Above the drive housing, the cart's control gear needs a flat place that lifts off in one piece for service. Datum: yaw axis, y rearward.

- Four uprights end at 460 mm above the floor, with M6 threads at (±175, 347) and (±175, 658).
- A motor 86 mm square rises through at (39, 740). It may stand 4 mm further back, and the shelf must lift past it.
- A mast stands at (106, 719), held by an M6 screw from below. Its socket takes two more at (124, 674) and (104, 671).
- The control box covers x = 22 to 174 and y = 429 to 651. Its M4 screws come from above at (98, 480), (98, 600), (43, 540) and (153, 610).
- A tub, 146 × 210 mm at its foot, stands at (−88, 546).

The seat sweeps a 240 mm radius above 510 mm. The load is about 5 kg. Five a year.

All of this can be done with one flat sheet: 6061-T6, 4 mm thick, cut by laser. The thickness gives the control box's M4 screws 4 mm of thread, tapped after cutting, so no nuts are needed under the shelf.

It measures 384 × 532 mm, from y = 205 to 737 mm, with 20 mm corner radii. Its top at 464 mm stays 46 mm under the seat.

A notch 92 mm wide opens to the rear edge, with 3 mm on each side of the motor and 7 mm in front. The shelf therefore lifts straight up past it. The seat must stand in its middle position for this: its side then ends at y = 192 mm, 13 mm short of the shelf, but at one stop its back corner reaches about 9 mm over the shelf's front edge. About 18 mm of sheet remains between notch and mast hole.

Taken as a beam across the 350 mm between uprights, 50 N at the middle bends it by about 0.2 mm.

The part in build123d (millimetres):

```python
"""Shelf. x and y are the brief's; z = 0 is its underside, 460 mm above the floor."""

import math
from build123d import *

SIDE_X = 175
UPRIGHT_Y = (347, 658)
PITCH = 8
BELT_TEETH = 238
BIG_TEETH = 78
SMALL_TEETH = 26
BIG_R, SMALL_R = BIG_TEETH * PITCH / (2 * math.pi), SMALL_TEETH * PITCH / (2 * math.pi)
SPAN = (BELT_TEETH - (BIG_TEETH + SMALL_TEETH) / 2) * PITCH / 4
SPAN += math.sqrt(SPAN ** 2 - (BIG_R - SMALL_R) ** 2 / 2)  # from the yaw axis to the motor's
DRIVE_ANGLE = 87
MOTOR_X, MOTOR_Y = SPAN * math.cos(math.radians(DRIVE_ANGLE)), SPAN * math.sin(math.radians(DRIVE_ANGLE))
MOTOR_W = 86
TIGHTEN_BY = 4
MOTOR_NOTCH = MOTOR_W + 6
SHELF_W = 384
SHELF_Y = (205, 737)
SHELF_T = 4
SHELF_R = 20
BOX_AT = (98, 540)
BOX_SCREWS = ((-55, 0), (55, 70))
RAIL_SCREWS = 120
MAST_AT = (106, 719)
MAST_TURN = -125
FOOT_SCREWS = (47, 20)
FOOT_TURN = MAST_TURN + 45  # its set screw stands between two of the mast's ribs, and keeps the mast from turning
SIDES = (-1, 1)
CLEARANCE = {3: 3.4, 4: 4.5, 5: 5.5, 6: 6.6, 8: 9}


def polar(r, angle):
    return r * math.cos(math.radians(angle)), r * math.sin(math.radians(angle))


def both_sides(x, ys):
    return [(s * x, y) for s in SIDES for y in ys]


def turned_by(angle, x, y):
    return polar(math.hypot(x, y), angle + math.degrees(math.atan2(y, x)))


FOOT_HOLES = [(FOOT_SCREWS[0], s * FOOT_SCREWS[1] / 2) for s in SIDES]
FOOT_TO_SHELF = [(MAST_AT[0] + x, MAST_AT[1] + y) for x, y in (turned_by(FOOT_TURN, *hole) for hole in FOOT_HOLES)]
UPRIGHTS = both_sides(SIDE_X, UPRIGHT_Y)
RAIL_TO_SHELF = [(BOX_AT[0], BOX_AT[1] + s * RAIL_SCREWS / 2) for s in SIDES]
BOX_TO_SHELF = [(BOX_AT[0] + x, BOX_AT[1] + y) for x, y in BOX_SCREWS]


def motor_notch():
    with BuildSketch() as notch:
        with Locations((round(MOTOR_X), round(MOTOR_Y) + MOTOR_NOTCH / 2)):
            RectangleRounded(MOTOR_NOTCH, 2 * (MOTOR_NOTCH + TIGHTEN_BY), 6)
    return notch.sketch


with BuildPart() as shelf:
    with BuildSketch():
        with Locations((0, sum(SHELF_Y) / 2)):
            RectangleRounded(SHELF_W, SHELF_Y[1] - SHELF_Y[0], SHELF_R)
    extrude(amount=SHELF_T)
    extrude(motor_notch(), amount=SHELF_T, mode=Mode.SUBTRACT)
    with Locations(*UPRIGHTS, MAST_AT, *FOOT_TO_SHELF):
        Hole(CLEARANCE[6] / 2)
    with Locations(*RAIL_TO_SHELF, *BOX_TO_SHELF):
        Hole(4 / 2)

result = shelf.part
```
